This part holds a wearer's left thigh and joins it to an artificial leg. 300 a year are needed, each to its own cast. Heights count from its underside.
- Inside: the cast with liner, about 108 mm front to back and 114 mm across at 80 mm up. The thigh leans back 4°.
- The sitting bone carries weight at the rear. The thigh bone needs a flat flank, and the inner front tendon needs relief.
- Top edge: about 217 mm up at the groin, 274 mm at the hip.
- Below: a plate with four M6 screws on a 36 mm square. They screw upward into 9.2 mm posts that reach down into the floor.
- A polypropylene cup lies inside the end and must become one with it.
- On the cup lies an aluminium anchor plate, 83 mm across and 6 mm thick, with its underside 13 mm up. The four posts are part of it, and the screws clamp the floor and cup between it and the plate below. An O-ring round each post seals against the cup, and thread locker seals the screws.
- A polypropylene valve seat, 14 mm in diameter, is welded in 50 mm up, at the rear inner side.
- Load: 1,200 N at each step. Suction holds the leg on, so the wall must be airtight.
- The shop cannot laminate fibre.

Every piece is different, so the wearer's cast is the only mould I can afford. A heated polypropylene sheet is drawn over it by vacuum. It gives an airtight wall in one piece, and fuses to the cup and the valve seat because they are the same plastic.

The wall is 7 mm. The outer edge of the floor has the same 7 mm radius, since the sheet rounds over the end of the cast. At the rear the wall steps out into a shelf for the sitting bone. The outer flank is flattened along the thigh bone, and a shallow channel clears the tendon. The brim flares outward, and its trimmed edges are rounded to 1.5 mm so that they do not cut into the skin.

After forming, the floor gets four 9.5 mm holes, which leave 0.15 mm round each post. These gaps would let air in, so the O-rings under the anchor plate must close them. The 14 mm valve hole is drilled square to the wall, which leans there by 8°.

The part in build123d (millimetres):

```python
"""Socket left."""

import functools
import math
from build123d import *

LEFT, RIGHT = 1, -1
RISING = (Align.CENTER, Align.CENTER, Align.MIN)
HANGING = (Align.CENTER, Align.CENTER, Align.MAX)
PLATE_HOLES = 36
SOCKET_WALL, SOCKET_BOSS_D = 7, 70
SOCKET_FULL, SOCKET_FLEXION = 2.1, 4  # the thigh leans back from the knee, as a socket is set on the bench
SOCKET_BOWL = [(0, SOCKET_BOSS_D / 2, SOCKET_BOSS_D / 2), (6, 42, 44), (13, 47.5, 51), (22, 51.7, 56), (32, 53.8, 58.5)]
SOCKET_ROWS = {LEFT: [(55, 57.5, 61.5, 0), (80, 61, 64, 0), (135, 68, 68.5, 0), (205, 76.5, 75, 1), (290, 87, 83, 3)],
               RIGHT: [(55, 57.5, 61.5, 0), (90, 61.5, 63.5, 0), (140, 67.5, 67, 0), (225, 77.5, 75, 1), (312, 88, 83, 3)]}
BRIM_LOW, BRIM_HIGH, BRIM_RISE, BRIM_R = 73, 16, (-55, 80), 1.5  # below the last row, at groin and hip; from and to how far outward it rises
SHAPING = [(90, 60, -3, 190, 20),  # flat along the femur
           (270, 50, -4, 130, 10),  # flat against the other thigh
           (310, 30, 4, 70, 10),  # channel for the adductor tendon
           (215, 65, -5, 130, 30), (215, 65, 14, 36, -4),  # the shelf that carries the ischium
           (0, 0, 6, 20, -14)]  # flare all round
SOCKET_CUP_T = 6  # a polypropylene cup is fused into the end, where the floor overhangs the plate below
ANCHOR_T = 6
POST_D = 9.2
POST_PLAY = 0.3
ANCHOR_Z = SOCKET_WALL + SOCKET_CUP_T
SOCKET_FLOOR = ANCHOR_Z + ANCHOR_T
VENT_Z, VENT_TURN, VENT_OUT, VENT_DIP = 50, 240, 61.5, 8  # the valve stands on the wearer's right, somewhat toward the back, square to the wall
VENT_D = 14


def even(rows, count):
    """Rows at even steps, on curves that pass through the given ones and never overshoot them."""
    steps = [math.hypot(b[0] - a[0], max(abs(v - u) for u, v in zip(a[1:], b[1:]))) for a, b in zip(rows, rows[1:])]
    rates = [[(v - u) / h for u, v in zip(a, b)] for a, b, h in zip(rows, rows[1:], steps)]
    slopes = [rates[0], *([2 * p * q / (p + q) if p * q > 0 else 0 for p, q in zip(a, b)] for a, b in zip(rates, rates[1:])), rates[-1]]
    for i in range(count):
        s, k = i * sum(steps) / (count - 1), 0
        while k < len(steps) - 1 and s > steps[k]:
            s, k = s - steps[k], k + 1
        t, h = s / steps[k], steps[k]
        yield [(1 + 2 * t) * (1 - t) ** 2 * a + t * (1 - t) ** 2 * h * p + t * t * (3 - 2 * t) * b + t * t * (t - 1) * h * q for a, b, p, q in zip(rows[k], rows[k + 1], slopes[k], slopes[k + 1])]


def smooth(value, start, end):
    """Goes from 0 to 1 between start and end, without a corner."""
    t = min(max((value - start) / (end - start), 0), 1)
    return t * t * (3 - 2 * t)


VENT_PLACE = Rot(0, 0, VENT_TURN) * Pos(VENT_OUT, 0, VENT_Z) * Rot(0, 90 + VENT_DIP, 0)
PLATE_SPOTS = [(x * PLATE_HOLES / 2, y * PLATE_HOLES / 2) for x in (1, -1) for y in (1, -1)]


def brim(side, outward):
    """The height of the brim: low at the groin and high over the hip."""
    return SOCKET_ROWS[side][-1][0] - BRIM_LOW + (BRIM_LOW - BRIM_HIGH) * smooth(outward, *BRIM_RISE)


def girth(side, z, deep, half, back, shift):
    """Points round the outside of the socket at height z."""
    points = []
    for way in range(0, 360, 10):
        ahead, out = math.cos(math.radians(way)), side * math.sin(math.radians(way))
        radius = (abs(ahead / deep) ** SOCKET_FULL + abs(out / half) ** SOCKET_FULL) ** (-1 / SOCKET_FULL)
        under = brim(side, radius * out - shift) - z
        for at, spread, proud, start, end in SHAPING:
            radius += proud * smooth(under, start, end) * (smooth(abs((side * way - at + 180) % 360 - 180), spread, 0) if spread else 1)
        points.append(Vector(radius * ahead - back, side * (radius * out - shift), z))
    return points


@functools.cache
def limb(side, wall=0.0):
    """The outer shape of a socket, or that shape less an even wall: the cast over which it is formed."""
    lean, bowl = math.tan(math.radians(SOCKET_FLEXION)), SOCKET_BOWL[-1][0]
    rows = [*((*row, 0, 0) for row in SOCKET_BOWL), *((z, deep, half, (z - bowl) * lean, shift) for z, deep, half, shift in SOCKET_ROWS[side])]
    girths, sections = [girth(side, *row) for row in even(rows, 40)], []
    for below, points, above in zip([girths[0], *girths], girths, [*girths[1:], girths[-1]]):
        ways = [(above[n] - below[n]).cross(points[(n + 1) % len(points)] - points[n - 1]).normalized() for n in range(len(points))]
        if points is below:  # the floor's wall meets the bowl's in a mitre
            ways = [Vector(way.X / (1 + way.Z), way.Y / (1 + way.Z), 1) for way in ways]
        if points is above:
            ways = [Vector(way.X, way.Y) / (1 - way.Z**2) for way in ways]
        sections.append(Wire([Edge.make_spline([p + way * wall for p, way in zip(points, ways)], periodic=True, parameters=list(range(len(points) + 1)))]))
    return Solid.make_loft(sections)


def above_brim(side, proud=0.0):
    """What is trimmed off."""
    top = SOCKET_ROWS[side][-1][0]
    line = [(-150, side * y, brim(side, y) + proud) for y in range(-130, 131, 26)]
    corners = [line[-1], (*line[-1][:2], top + 20), (*line[0][:2], top + 20), line[0]]
    return Solid.extrude(Face(Wire([Edge.make_spline([Vector(p) for p in line]), *(Edge.make_line(a, b) for a, b in zip(corners, corners[1:]))])), (300, 0, 0))


side = LEFT

with BuildPart() as socket:
    add(limb(side))
    add(above_brim(side), mode=Mode.SUBTRACT)
    add(limb(side, SOCKET_WALL), mode=Mode.SUBTRACT)
    fillet([e for e in socket.edges() if e.bounding_box().min.Z > 2 * VENT_Z and e.length > 4 * SOCKET_WALL], BRIM_R)
    fillet(socket.faces().sort_by(Axis.Z)[0].edges(), SOCKET_WALL)  # the sheet rounds over the edge of the cast
    with Locations(*PLATE_SPOTS):
        Cylinder((POST_D + POST_PLAY) / 2, SOCKET_FLOOR, align=RISING, mode=Mode.SUBTRACT)
    with Locations(VENT_PLACE):
        Cylinder(VENT_D / 2, 2 * SOCKET_WALL, align=HANGING, mode=Mode.SUBTRACT)

result = socket.part
```
